A small inspection lamp lights a needle tip 88 mm away. This part is its housing: it holds the lens, keeps stray light from nearby cameras and helps to carry off heat.

Positions are along the lamp's axis, from the lens's flat face (0) towards the back.
- Lens: 14 mm diameter, rim 1.5 mm thick, dome up to 5.9 mm. The flat face looks out of the lamp, and at least 9 mm of it must stay clear.
- LED board: 18 mm diameter, from 13.9 to 15.5 mm, carried by the rear cap.
- Rear cap: male thread M21 x 1 from 15.5 to 20.5 mm; its 24 mm shoulder must seat at 22.5 mm.
- Heat: about 0.5 W.
- The lens is fitted from behind and stays in for good.
- Quantity: 20 a year.

Every interface is round and on one axis, so I turn the housing from 6061 bar, which also conducts the half watt away. Twenty a year needs no tooling.

The front has a 10 mm window in a lip 1.5 mm thick. Behind it a 14.1 mm pocket, 3.5 mm deep, centres the lens, which is glued against the lip on a ring 2 mm wide. The lip puts the rear rim 24 mm from the front, so the cap's shoulder seats at 22.5 mm from the lens face, and the LEDs stand at their distance.

The bore then opens to 20 mm, 1 mm clear all round the board. The M21 x 1 thread runs 9 mm in from the rim, past the end of the cap's thread, so the shoulder seats before the thread runs out. I make the outside 24 mm to match the shoulder. That leaves 1.5 mm of wall over the thread.

The part in CadQuery (millimetres):

```python
"""Light body; z = 0 is the front of its lip, and the lens's flat face lies at z = 1.5."""

import cadquery as cq

LIGHT_D = 24
LIGHT_L = 24
LIGHT_WINDOW = 10
LIGHT_THREAD = 21
CAP_THREAD_L = 7
LENS_SEAT = (14.1, 1.5, 5)


def turned(outline):
    """Revolves an outline of (diameter, z) about z."""
    return (
        cq.Workplane("XZ")
        .polyline([(d / 2, z) for d, z in outline])
        .close()
        .revolve(360, (0, 0), (0, 1))
    )


LIGHT_BORE = LIGHT_THREAD - 1

result = turned([
    (LIGHT_WINDOW, 0),
    (LIGHT_D - 0.8, 0),
    (LIGHT_D, 0.4),
    (LIGHT_D, LIGHT_L),
    (LIGHT_THREAD, LIGHT_L),
    (LIGHT_THREAD, LIGHT_L - CAP_THREAD_L - 2),
    (LIGHT_BORE, LIGHT_L - CAP_THREAD_L - 2),
    (LIGHT_BORE, LENS_SEAT[2]),
    (LENS_SEAT[0], LENS_SEAT[2]),
    LENS_SEAT[:2],
    (LIGHT_WINDOW, LENS_SEAT[1]),
])
```
